Behind the brake of a hollow robot joint, this cover steadies the end of the cable tube, shields two encoder rings and carries heat away from a power board. Measured from the brake's back, a Ø63 raised ring 1.5 mm high gives the centre, with M2.5 threads on Ø71 at 30°, 150° and 270°; the encoders turn within Ø60 up to 12.3 mm, the tube's 37 × 4 mm bearing sits from 12.8 mm, and the 1.6 mm board lies at 21 mm, over a soft heat pad pressed to 2.5 mm, held by three M3 posts on Ø52 at 60°, 180° and 300°, whose 6 mm studs pass through it. Leads leave at 0° over a width of 14 mm, outside a radius of 29 mm, and the cables need a holder in the middle whose seat passes Ø16.7 plugs; 1200 a year.

Heat and centring both ask for metal, so this is a cup turned from 6061-T6 and then milled on its back.

The open side fits over the brake's raised ring, and the bearing seat is turned true to that bore, so the tube runs central. The floor lies at 12.8 mm, 0.5 mm clear of the encoders. A thin lip holds the bearing's outer ring only.

The back is milled down to 18.5 mm as a flat bed for the pad. Three bosses stay at 21 mm: the board rests on them, so they, and not the posts' tightness, set the pad's 2.5 mm. A central collar has an Ø18 seat for the cable holder, which the plugs pass through first. Its top is 0.6 mm lower than the board, for the holder's rim.

A slot 16 mm wide lets the leads out at the side. The three screws sit in counterbores, so that their heads stay below the pad.

The model, in build123d:

```python
"""Rear cover 32. Centres the cable tube, shields the encoders, and takes the power board's heat."""

from dataclasses import dataclass
from math import cos, radians, sin, tan
from build123d import *

BOARD_T = 1.6
POST_PCD = 52
POST_ANGLES = (60, 180, 300)
POST_STUD = 6
READER_CHIP = 1.7
READ_GAP = 0.5
RING_T = 4
RING_GAP = 0.5
REAR_ANGLES, REAR_SCREW, REAR_SCREW_SEAT, REAR_PILOT, LEAD_SLOT, SLOT_CORNER = (30, 150, 270), (2.5, 20), 15.5, 1.5, 16, 4
REAR_TOP = 18.5
PAD_T = 2.5
REAR_BOSS_R = 3.5
COLLAR_R = 10
COLLAR_Z = 20.4
TRACK_Z = BOARD_T + READER_CHIP + READ_GAP
FLOOR_Z = TRACK_Z + 2 * (RING_T + RING_GAP)
POWER_Z = REAR_TOP + PAD_T
PLUG_H = 2.2


@dataclass(frozen=True)
class Rear:
    """What lies behind the brake, in two sizes. A socket is (radius of its mouth, length of its plug, height of its wires)."""

    name: str
    motor_ring_r: float
    output_ring_r: float
    reader_bore: float
    reader_pcd: float
    cover_r: float
    cover_pcd: float
    board_r: float
    post: float  # between the two boards
    core_d: float  # of the supply's three cores
    grip_r: float  # seat of the cable grip, through which the harness's plugs are threaded
    tube_socket: tuple
    tube_side: float  # each supply socket stands so far beside its radius
    rim_socket: tuple
    rim_side: float
    motor_socket: tuple
    motor_depth: float  # of its plug in it
    lead_r: float  # where the brake's and the reader's leads pass the boards
    lead_side: float
    motor_pegs: tuple  # holes for a socket's pegs: how far behind its mouth, how far to each side, diameter
    supply_pegs: tuple = ()  # the tube's socket has one, in its middle, and the rim's has two
    standing_sockets: tuple = ()  # of the standing rail, where it has its own: mouth and side at the tube, and at the rim
    empty_pole: float = 0  # width of the pole that has no core, at one end of the rim's socket

    @property
    def core_side(self):
        return self.rim_side + self.empty_pole / 2

    @property
    def slot_r(self):
        return self.output_ring_r - 3

    @property
    def control_z(self):
        return POWER_Z + BOARD_T + self.post

    @property
    def bus_z(self):
        return self.control_z + BOARD_T + PLUG_H


LARGE = Rear("Large", motor_ring_r=23, output_ring_r=30, reader_bore=36, reader_pcd=52, cover_r=39.75, cover_pcd=71, board_r=43, post=20, core_d=2.4, grip_r=9,
             tube_socket=(23.5, 12, 4.1), tube_side=1.5, rim_socket=(31, 12, 4.1), rim_side=3, motor_socket=(34, 13, 6.5), motor_depth=12,
             lead_r=43.5, lead_side=11, motor_pegs=(8.65, 5.7, 3), standing_sockets=((26, -10.5), (31, 15)))
PITCH = {2.5: 0.45, 3: 0.5, 4: 0.7, 5: 0.8, 6: 1}
TAP_DRILL = {2.5: 2.05, 3: 2.5, 4: 3.3, 5: 4.2, 6: 5}
CLEAR = {2.5: 2.9, 3: 3.4, 4: 4.5, 5: 5.5, 6: 6.6}
HEAD = {2.5: 4.5, 3: 5.5, 4: 7, 5: 8.5, 6: 10}
BEARING_PRESS = 0.01  # the seat is so much smaller than the bearing, in diameter


@dataclass(frozen=True)
class Drive:
    """Sizes of one drive module. Its own heights (z_...) count from its seat in the casting toward its output.
    The cover is drawn from the brake's back, with +z away from the output."""

    size: int
    back: Rear
    ratio: int
    rated: int  # N m, lasting
    peak: int
    tilt: int  # N m on the crossed roller bearing
    # hat-type strain wave gear, with the outside and bolt circles of the SHF and SHG series
    od: float
    pcd: float
    screw: tuple  # thread, length
    hat_d: float
    hat_rim: float
    roller_w: float
    spline_d: float
    spline_w: float
    spline_pcd: float
    spline_screw: tuple
    register: float
    wave_pcd: float
    wave_screw: tuple
    # output flange and the link on it
    out_t: float
    out_rim: float
    hub_d: float
    pilot_d: float
    link_pcd: float
    link_count: int
    link_screw: tuple
    web: float
    tube: tuple  # outside, bore
    steady: tuple  # bearing at the tube's rear end
    # rotor shaft
    bore: float
    nose: float
    seal_d: float
    front: tuple  # bearing: name, bore, outside, width
    rear: tuple
    # frameless motor and its carrier
    stator_d: float
    stack: float
    gap_d: float
    rotor_bore: float
    coil: float
    torque: float  # N m, lasting
    kt: float  # N m for each A rms
    rpm: int
    carrier_d: float
    flange_t: float
    plate_t: float
    keeper: tuple
    # brake
    brake_d: float
    brake_t: float
    brake_pcd: float
    brake_torque: float
    lead_d: float  # sets the way for the motor's six cores, whose hole is 1.5 wider
    motor_core_d: float
    throat: float  # length of the carrier's fit in the casting
    gear_grams: tuple  # flexspline, outer ring, inner ring, circular spline, wave generator
    motor_grams: tuple  # stack, windings, magnet ring
    brake_grams: tuple

    def __post_init__(self):
        z = self.__dict__
        z["z_gear"] = self.flange_t + self.plate_t
        z["z_ring"] = self.z_gear + self.hat_rim + self.roller_w
        z["z_spline"] = self.z_ring + 0.5 + self.spline_w
        z["z_out"] = self.z_spline + self.out_t
        z["z_wave"] = self.z_ring - 2
        z["z_stack"] = self.flange_t - 2.5 - self.coil - self.stack
        z["z_floor"] = self.z_stack - self.coil - 2
        z["z_back"] = self.z_floor - self.rear[3] - SHIM_ROOM - 1.5
        z["z_brake"] = self.z_back - self.brake_t
        z["z_tube"] = self.z_brake - FLOOR_Z - self.steady[3]
        z["stator_seat_r"] = self.stator_d / 2 + 0.025
        z["hat_bore_r"] = self.spline_d / 2 - 2.5
        z["room_r"] = self.stator_d / 2 - STATOR_RIM
        z["lead_r"] = self.room_r - self.lead_d / 2 - 1
        z["flats"] = self.rear[1] - 3
        z["oring_d"] = self.spline_d - 2
        z["engaged"] = self.screw[1] - self.z_ring
        z["room"] = self.od / 2 + (0.5 if self.back is LARGE else 0.3)  # in the housing, round the gear
        z["pin_r"] = (self.carrier_d + self.od) / 4
        z["brake_pilot_r"] = self.rear[2] / 2 + 2
        z["rated_amps"], z["peak_amps"] = (round(t / (self.ratio * GEAR_EFFICIENCY * self.kt), 1) for t in (self.rated, self.peak))


GEAR_EFFICIENCY = 0.75
STATOR_RIM = 1.8
SHIM_ROOM = 1
B6706 = ("6706", 30, 37, 4)
B6709, B6810 = ("6709", 45, 55, 6), ("6810", 50, 65, 7)
D32 = Drive(  # J1 and J2
    size=32, back=LARGE, ratio=121, rated=281, peak=459, tilt=580,
    od=142, pcd=132, screw=(5, 50), hat_d=81, hat_rim=4, roller_w=24, spline_d=110, spline_w=13.5, spline_pcd=100,
    spline_screw=(5, 25), register=90, wave_pcd=43, wave_screw=(4, 10),
    out_t=14, out_rim=5.5, hub_d=90, pilot_d=56, link_pcd=76, link_count=12, link_screw=(6, 20), web=10, tube=(30, 26), steady=B6706,
    bore=31.5, nose=35, seal_d=42, front=B6810, rear=B6709,
    stator_d=100, stack=25, gap_d=72, rotor_bore=52, coil=6, torque=3.8, kt=0.16, rpm=3200,
    carrier_d=112, flange_t=6, plate_t=6, keeper=(3, 20),
    brake_d=96, brake_t=22, brake_pcd=82, brake_torque=4, lead_d=6.5, motor_core_d=2.4, throat=14,
    gear_grams=(295, 1100, 780, 410, 280), motor_grams=(520, 380, 390), brake_grams=(770, 30))


def ring(pcd, angles):
    """Points on a bolt circle: at these angles, or so many at even steps from half a step."""
    if isinstance(angles, int):
        angles = [(k + 0.5) * 360 / angles for k in range(angles)]
    return [(pcd / 2 * cos(radians(a)), pcd / 2 * sin(radians(a))) for a in angles]


UP = (Align.CENTER, Align.CENTER, Align.MIN)


def outline(points, plane=Plane.XZ):
    """A closed sketch through (u, v) corners; a third number is the corner's radius."""
    with BuildSketch(plane) as sketch:
        Polygon(*[p[:2] for p in points], align=None)
        for u, v, *radius in points:
            if radius:
                fillet(sketch.vertices().sort_by_distance((u, v, 0))[0], radius[0])
    return sketch.sketch


def turned(points, frame=Location()):
    """The solid that (r, z) corners sweep about the z axis of a frame."""
    with BuildPart() as solid:
        revolve(outline(points), Axis.Z)
    return solid.part.solid().moved(frame)


def rod(radius, start, end, seam=None):
    start, end = Vector(start), Vector(end)
    return Solid.make_cylinder(radius, (end - start).length, Plane(start, x_dir=seam, z_dir=end - start))


def depths(thread, engaged):
    """Depth of thread and of drilling in a blind hole that takes so much of a screw."""
    return round(engaged + 2 * PITCH[thread], 1), round(engaged + 4.5 * PITCH[thread], 1)


def tapped(thread, engaged, spots, z, frame=Location(), way=-1):
    """Blind tapped holes that start at height z of a frame."""
    tap, drill = depths(thread, engaged)
    r, core = thread / 2, TAP_DRILL[thread] / 2
    hole = turned([(0, z), (r, z), (r, z + way * tap), (core, z + way * tap), (core, z + way * drill), (0, z + way * (drill + core * tan(radians(20))))])
    return [hole.moved(frame * Pos(x, y)) for x, y in spots]


def drilled(d, spots, low, high, frame=Location()):
    return [rod(d / 2, (x, y, low), (x, y, high)).moved(frame) for x, y in spots]


def lip_r(bearing):
    """A housing's shoulder reaches only the outer ring."""
    return round(bearing[2] / 2 - 0.17 * (bearing[2] - bearing[1]), 1)


def rear_cover_profile(d):
    """From the brake's back: bore on the brake's pilot, floor, seat of the tube's bearing, seat of the cable grip, top."""
    r, bore, seat, pocket = d.back.cover_r, d.back.output_ring_r + REAR_PILOT + 0.02, (d.steady[2] - BEARING_PRESS) / 2, FLOOR_Z + d.steady[3]
    return [(bore + 0.3, 0), (r - 0.3, 0), (r, 0.3), (r, POWER_Z), (d.back.grip_r, POWER_Z), (d.back.grip_r, pocket + 0.5), (lip_r(d.steady), pocket + 0.5), (lip_r(d.steady), pocket),
            (seat, pocket), (seat, FLOOR_Z + 0.3), (seat + 0.3, FLOOR_Z), (bore, FLOOR_Z), (bore, 0.3)]


def lead_slot(back):
    """Way for the leads of motor, brake and reader."""
    with BuildSketch() as slot:
        with Locations((back.slot_r + 15, 0)):
            RectangleRounded(30, LEAD_SLOT, SLOT_CORNER)
    return slot.sketch


d = D32

posts, screws = ring(POST_PCD, POST_ANGLES), ring(d.back.cover_pcd, REAR_ANGLES)
with BuildPart() as cover:
    revolve(outline(rear_cover_profile(d)), Axis.Z)
    with BuildSketch(Plane.XY.offset(REAR_TOP)):  # bed of the gap pad
        Circle(d.back.cover_r + 1)
        Circle(COLLAR_R, mode=Mode.SUBTRACT)
        with Locations(*posts):
            Circle(REAR_BOSS_R, mode=Mode.SUBTRACT)
    extrude(amount=PAD_T, mode=Mode.SUBTRACT)
    with Locations((0, 0, COLLAR_Z)):
        Cylinder(COLLAR_R + 1, PAD_T, align=UP, mode=Mode.SUBTRACT)
    extrude(lead_slot(d.back), POWER_Z, mode=Mode.SUBTRACT)
    add(tapped(3, POST_STUD - BOARD_T, posts, POWER_Z), mode=Mode.SUBTRACT)
    add(drilled(CLEAR[REAR_SCREW[0]], screws, 0, REAR_TOP) + drilled(HEAD[REAR_SCREW[0]] + 0.5, screws, REAR_SCREW_SEAT, REAR_TOP), mode=Mode.SUBTRACT)

result = cover.part
```
